This is the front of a wall-hung 22 kW car charger, used outdoors at IP65 and -20 to +45 °C; 20,000 are needed a year. Measured from the joint with the rear shell and from the centre, the shell is a 225 mm rounded square with 50 mm corners. Its groove, 4 mm wide and 5.5 mm deep, starts 2 mm inside the edge and holds a seal 4 mm high that needs a quarter of squeeze. Ten M4 screws come from behind at (±98.5, 0), (0, ±98.5), (±83.5, ±83.5) and (±55, -95). Round each, an O-ring 9 mm across lies in the shell's face and seals against the cover. A 96 x 102 mm board is screwed on at (±12, ±44), its front face 21 mm above the joint. Two curved lights, 3.2 mm wide, pass through (0, 31.2) and (±25, 42.6) and their mirror image below; each needs a land for a sponge seal 28.2 mm up. People lean on the front with 200 N, and it must be recognisable without print.

The cover has to seal, insulate, carry a board and look distinctive. Flame-retardant PC-ABS, injection moulded against a finely textured cavity, does all four in one piece. It must be a black grade stabilised against sunlight, as plain PC-ABS turns brittle outdoors. The wall is 3 mm and crowned.

A sunk X with 21 grooves gives the front its mark. The grooves are 1.3 mm deep, so the floor there is 3.8 mm thick and keeps 2.5 mm under them. The light slots follow the X's upper and lower edges.

A tongue 2 mm wide and 2.5 mm high enters the shell's groove. It leaves 3 mm for the 4 mm seal, which is the quarter of squeeze asked for.

No screw may show, so ten bosses, 11 mm across at the joint, take heat-set brass inserts in 5 mm holes. They are cored up to the front wall to stay thin, and a 1.6 mm rib ties each to the side wall. Four slimmer posts, 6 mm at their ends, carry the board.

Where they meet the 3 mm front, the bosses' walls are still 3.7 mm thick and the posts are solid for their last 3 mm. Both would leave sink marks on a polished face, hence the texture. The posts' holes must also be made 3 mm deeper, up to the front wall, before the mould is cut; the model below still has the shallower holes.

The model, in FreeCAD:

```python
"""Front cover. z = 0 is the back of the rear shell, 62 mm behind the joint (SEAM); z runs out to the front."""

import FreeCAD as App
import Part
from FreeCAD import Vector
from math import atan2, degrees, hypot, radians, sqrt, tan

SIZE, DEPTH, WALL, DRAFT = 225, 100, 3, 2
SIDE_R, CORNER_R, CROWN_R, EDGE_R = 420, 50, 1050, 8
COVE = WALL / 2  # radius of inside corners
SEAM = 62
RIM = 2
TONGUE_H = 2.5
FIELD, WAIST, FLARE = 94, 40.3, 38  # floor of the X, its half width, and how fast its sides open
FIELD_T = 3.8  # the floor is thicker than the wall, as the flutes weaken it
BROW, BROW_BEND, BROW_SLOPE = 29, 21, 0.98  # upper and lower edge of the X
FLUTE_PITCH, FLUTE_W, FLUTE_D = 3.85, 3, 1.3
FLUTE_ENDS = (28, 28, 29, 31.5, 35, 41, 48, 58, 69, 72, 69)
LIGHT_L = 50
LIGHT_W = 3.2
LIGHT_LAND = 3
SCREW_SIDE = 98.5
SCREW_CORNER = 83.5
CASE_SCREWS = [(i * d, j * d) for i in (-1, 0, 1) for j in (-1, 0, 1) if i or j for d in [SCREW_CORNER if i and j else SCREW_SIDE]]
CASE_SCREWS += [(-55, -95), (55, -95)]  # two more at the bottom, where a step in the rear shell leaves its rim without a wall
INSERT_D = 5
INSERT_L = 8
PILOT = 2.4
CONTROL_Z = 81.4
CONTROL_T = 1.6
CONTROL_SCREWS = [(x, y) for x in (-12, 12) for y in (-44, 44)]  # close to the light guides, which the board presses home


def post(d, start, end, draft=0.6):
    """A round boss or core pin that is d across at its end and grows toward its start."""
    length = abs(end - start)
    return Part.makeCone(d / 2 + length * tan(radians(draft)), d / 2, length, Vector(0, 0, start), Vector(0, 0, end - start))


def ring(points, z):
    """A closed wire of arcs at height z; every second point is the middle of an arc."""
    p = [Vector(x, y, z) for x, y in points]
    p.append(p[0])
    return Part.Wire([Part.Arc(p[i], p[i + 1], p[i + 2]).toShape() for i in range(0, len(points), 2)])


def outline(inset, z):
    """The rounded square with bowed sides."""
    r, centre = SIDE_R - inset, SIDE_R - SIZE / 2
    reach = SIDE_R - CORNER_R
    c = (sqrt(2 * reach * reach - centre * centre) - centre) / 2  # centre of the corner's arc
    a, b = r * c / reach, r * (c + centre) / reach - centre  # where side and corner meet
    m = c + (CORNER_R - inset) / sqrt(2)
    quarter = [(b, -a), (r - centre, 0), (b, a), (m, m)]
    points = []
    for _ in range(4):
        points += quarter
        quarter = [(-y, x) for x, y in quarter]
    return ring(points, z)


def prism(inset, start, end, draft=0):
    """The outline drawn along z; it shrinks by the draft on its way."""
    shrink = abs(end - start) * tan(radians(draft))
    return Part.makeLoft([outline(inset, start), outline(inset + shrink, end)], True, True)


def outward(x, y):
    """At a case screw, with x square to the wall: the outline runs nearly as x^6 + y^6 = constant."""
    return App.Placement(Vector(x, y, 0), App.Rotation(Vector(0, 0, 1), degrees(atan2(y ** 5, x ** 5))))


def bay(width, start, end, draft):
    """A round-ended prism that runs from a case screw out through the wall."""
    wires = []
    for z in (start, end):
        r = width / 2 - (z - start) * tan(radians(draft))
        a, b, c, d = Vector(0, -r, z), Vector(20, -r, z), Vector(20, r, z), Vector(0, r, z)
        wires.append(Part.Wire([
            Part.LineSegment(a, b).toShape(),
            Part.Arc(b, Vector(20 + r, 0, z), c).toShape(),
            Part.LineSegment(c, d).toShape(),
            Part.Arc(d, Vector(-r, 0, z), a).toShape(),
        ]))
    return Part.makeLoft(wires, True, True)


def band(inset, width, start, end):
    """A strip that follows the outline."""
    return prism(inset, start, end).cut(prism(inset + width, start, end))


def flare(y):
    return hypot(1, y / FLARE)


def brow(x):
    return BROW + BROW_SLOPE * (hypot(x, BROW_BEND) - BROW_BEND)


def cross(z, grow):
    """The X as a dish from height z up, its walls moved out by grow."""
    wires = []
    for rise in (0, 8):
        side = [(WAIST * flare(y) + grow + rise, y) for y in range(-78, 79, 13)]
        top = [(x, brow(x) + grow + 0.8 * rise) for x in range(80, -81, -10)]
        curves = [side, top, [(-x, -y) for x, y in side], [(-x, -y) for x, y in top]]
        curves = [[Vector(x, y, z + rise) for x, y in curve] for curve in curves]
        edges = []
        for a, b in zip(curves, curves[1:] + curves[:1]):
            spline = Part.BSplineCurve()
            spline.interpolate(a)
            edges += [spline.toShape(), Part.LineSegment(a[-1], b[0]).toShape()]
        wires.append(Part.Wire(edges))
    return Part.makeLoft(wires, True, True)


def pillow(inset):
    """The crowned front with its X, moved in by inset."""
    crown = Part.makeSphere(CROWN_R - inset)
    # the sphere's poles and seam stay clear of the front
    crown.Placement = App.Placement(Vector(0, 0, DEPTH - CROWN_R), App.Rotation(Vector(1, 0, 0), 90))
    body = prism(RIM + inset, SEAM, DEPTH + 1, DRAFT).common(crown).Solids[0]
    front = [face for face in body.Faces if isinstance(face.Surface, Part.Sphere)][0]
    body = body.makeFillet(EDGE_R - inset, front.Edges)
    body = body.cut(cross(FIELD - inset * FIELD_T / WALL, 0.2 * inset)).Solids[0]
    if inset == WALL:
        # the four edges between the crown and the walls of the X are the highest
        edges = sorted(body.Edges, key=lambda edge: edge.CenterOfMass.z)[-4:]
        body = body.makeFillet(COVE, edges)
    return body


def flute(k):
    """The k-th groove from the middle; it runs out to a point at both ends."""
    wires = []
    for step in range(-6, 7):
        y = FLUTE_ENDS[abs(k)] * step / 6
        x, z = k * FLUTE_PITCH * flare(y), FIELD + 0.1 - (FLUTE_D + 0.1) * (1 - (step / 6) ** 4)
        half = 0.6 * FLUTE_W * flare(y * k / 12)
        tip = Vector(x, y, z)
        top = z + 1.2 * FLUTE_D
        wires.append(Part.makePolygon([tip, Vector(x + half, y, top), Vector(x - half, y, top), tip]))
    return Part.makeLoft(wires, True, False, False, 8)


def light_line(x):
    return x, brow(x) + 2.2


def light(grow, start, end, draft):
    """The curved strip of the upper light, drawn along z; it shrinks by the draft on its way."""
    x, y = light_line(LIGHT_L / 2)
    low = light_line(0)[1]
    r = (x * x + (y - low) ** 2) / (2 * (y - low))
    centre = low + r
    u, v = x / r, (centre - y) / r
    wires = []
    for z in (start, end):
        h = LIGHT_W / 2 + grow - (z - start) * tan(radians(draft))
        a, b = r + h, r - h
        tip = [(a * u, centre - a * v), (x + h * v, y + h * u), (b * u, centre - b * v)]
        other = [(-px, py) for px, py in reversed(tip)]
        wires.append(ring(tip + [(0, centre - b)] + other + [(0, centre - a)], z))
    return Part.makeLoft(wires, True, True)


def pair(shape):
    """The shape and its twin, half a turn about z."""
    return [shape, shape.rotated(Vector(0, 0, 0), Vector(0, 0, 1), 180)]


# seats of the light guides' seals
solids = pair(light(LIGHT_LAND + 0.2, FIELD - FIELD_T, DEPTH, -1))
# bosses, each tied to the wall by a rib
boss = post(11, DEPTH, SEAM).fuse(bay(1.6, SEAM + 0.5, DEPTH, -0.6)).cut(post(4.1, SEAM, DEPTH))
solids += [boss.transformed(outward(x, y).toMatrix()) for x, y in CASE_SCREWS]
solids += [post(6, DEPTH, CONTROL_Z + CONTROL_T).translated(Vector(x, y, 0)) for x, y in CONTROL_SCREWS]
room = pillow(WALL).cut(solids).removeSplitter()

cover = pillow(0).fuse(prism(0, SEAM, SEAM + WALL, DRAFT))
cover = cover.cut(room)
cover = cover.fuse(band(RIM + 1, WALL - 1, SEAM - TONGUE_H, SEAM)).removeSplitter()
holes = [Part.makeCylinder(INSERT_D / 2, INSERT_L + 1, Vector(x, y, SEAM)) for x, y in CASE_SCREWS]
holes += [post(PILOT - 0.1, CONTROL_Z, FIELD - 1).translated(Vector(x, y, 0)) for x, y in CONTROL_SCREWS]
cover = cover.cut(holes)
cover = cover.cut([flute(k) for k in range(1 - len(FLUTE_ENDS), len(FLUTE_ENDS))])
cover = cover.cut(pair(light(0.35, FIELD - FIELD_T, DEPTH + 1, 1)))

result = cover
Part.show(result)
```
